In a robot arm's joint, the split outer ring of a crossed roller bearing has to be held in its housing, and the joint sealed in front of it. Measure from the bearing's front face.

- Bearing: outer ring 100 mm across outside, 84.7 mm inside. The inner ring turns and reaches out to 83.7 mm.
- Housing: its face lies 0.05 mm behind the bearing's. It has sixteen M4 threads on a 107 mm circle. A lug stands forward of it at 60.5 mm radius.
- Output flange: turns 5 mm in front of the bearing, with an 80 mm land for the seal.
- Seal: spring-loaded PTFE, 80 x 88 x 3 mm.
- Tilting moment on the bearing: up to 800 N m in a brake stop.
- Grease inside, −20 to +60 °C.
- 70 a year.

Only 5 mm lies between bearing and turning flange, so holding and sealing have to share one thin ring. I make it 4 mm thick, which leaves 1 mm to run in.

The seal takes 3 mm of that, pressed flush into an 88 mm bore. The last millimetre narrows to 85 mm. This shoulder stops the seal, and it bears on the bearing's outer ring while clearing the inner one.

Screw heads can't stand out, so the sixteen M4 are countersunk. In the worst tilt the most loaded one sees about 2 × 800 / (16 × 0.0535) = 1.9 kN. Because the housing's face lies 0.05 mm back, tightening them presses the split ring shut.

The outside is 119 mm, just inside the lug. It is a plain turned ring with one row of drilled holes. I choose 7075-T6 for its strength under the countersunk heads.

CAD program (build123d, mm):

```python
"""Bearing clamp. z = 0 is the bearing's back face; its front face lies at z = -13, and the clamp runs forward from there to z = -17."""

import math
from build123d import *

EDGE = 0.5  # usual lead-in on turned edges; this ring takes 0.3
CLEAR = {2: 2.4, 2.5: 2.9, 3: 3.4, 4: 4.5, 5: 5.5, 6: 6.6, 8: 9}
XR_B = 13
CLAMP_D, CLAMP_T, CLAMP_R, CLAMP_SINK, CLAMP_SCREWS = 119, 4, 53.5, 9, 16
SEAL_OD = 88
SEAL_W = 3
SEAL_STOP_D = 85
FLIP = Rot(180, 0, 0)


def polar(r, angle):
    return r * math.cos(math.radians(angle)), r * math.sin(math.radians(angle))


def around(r, angles, z=0, flip=False):
    """Places on a circle, looking up, or down if flipped."""
    return [Pos(*polar(r, a), z) * (FLIP if flip else Pos()) for a in angles]


def evenly(count, start=0):
    return [start + k * 360 / count for k in range(count)]


def section(*points, edge=EDGE):
    """Half section of a round piece from (diameter, z) points; square outside corners are broken."""
    ring = [Vector(d / 2, z) for d, z in points]
    turn = sum(a.cross(b).Z for a, b in zip(ring, ring[1:] + ring[:1]))
    outline = []
    for before, here, after in zip(ring[-1:] + ring, ring, ring[1:] + ring[:1]):
        a, b = here - before, after - here
        broken = edge and here.X and a.cross(b).Z * turn > 0 and abs(a.dot(b)) < 1e-6 and min(a.length, b.length) > 2.3 * edge
        outline += [here - a.normalized() * edge, here + b.normalized() * edge] if broken else [here]
    with BuildSketch(Plane.XZ) as sketch:
        with BuildLine():
            Polyline(*outline, close=True)
        make_face()
    return sketch.sketch


front = -XR_B - CLAMP_T
with BuildPart() as clamp:
    revolve(section((SEAL_OD, front), (CLAMP_D, front), (CLAMP_D, -XR_B), (SEAL_STOP_D, -XR_B), (SEAL_STOP_D, front + SEAL_W), (SEAL_OD, front + SEAL_W), edge=0.3), Axis.Z)
    with Locations(*around(CLAMP_R, evenly(CLAMP_SCREWS), front, flip=True)):
        CounterSinkHole(CLEAR[4] / 2, CLAMP_SINK / 2, counter_sink_angle=90)

result = clamp.part
```
